- This part is the bottom of a gas-tight glove box for cell culture; 150 a year.
- Datum: the cabinet's centre line, and the inside face of the rear wall.
- Side walls stand at 309 mm either side of the centre line. The front panel leans back 14°; its inside face is 569.7 mm from the rear wall at the level of the floor's underside.
- Two feet bear on the underside, 280 mm left of centre, 40 and 510 mm from the rear wall. Each takes about a quarter of 50.6 kg, 124 N.
- On top rest a tray with its ware, about 80 N, and a 120 mm round heating mat at 55 °C under a water pan.
- A gas fault may put 1 kPa on it.
- Inside are humid gas at 40 °C and spills. Users lift the tray's plates out and wipe here with mild detergent or dilute peroxide.
- No cable or hose needs to pass through.

The floor has to hold gas, bear the tray and wipe clean, so I keep it a plain sheet without holes: nothing can leak through it and no dirt collects. It is CNC-routed from 10 mm acrylic, which is cemented to the walls along its edges.

At 1 kPa the sheet sees about 0.32 x 0.001 x (570/10)² = 1 MPa. Stiffness decides the thickness. With a modulus of 3,000 MPa it bows 0.051 x 0.001 x 570⁴ / (3,000 x 10³) = 1.8 mm; a 6 mm sheet would be less than a quarter as stiff.

It is 618 mm wide, to fill the space between the side walls. The front edge is bevelled 14°, so the leaning front beds on the full thickness of the sheet instead of on one corner. That makes the depth 569.7 mm at the underside and 567.2 mm on top. The rear edge is square.

CAD program (CadQuery, mm):

```python
"""Floor. x = 0 is the cabinet's centre line, y = 580 the inside face of the rear wall, z = 0 the underside."""

import cadquery as cq
from math import cos, radians, tan

THICK = 10
THIN = 6
SLOPE = 14
BASE = 8
HALF = 315
REAR = 580
INNER = HALF - THIN
COS, TAN = (f(radians(SLOPE)) for f in (cos, tan))


def front_y(z, n=0):
    return (z - BASE) * TAN - n / COS


x = (-INNER, INNER)
foot = BASE
t = THICK
n = -THICK
rear = REAR

result = (
    cq.Workplane("YZ")
    .workplane(offset=x[0])
    .polyline([(front_y(foot, n), 0), (rear, 0), (rear, t), (front_y(foot + t, n), t)])
    .close()
    .extrude(x[1] - x[0])
)
```
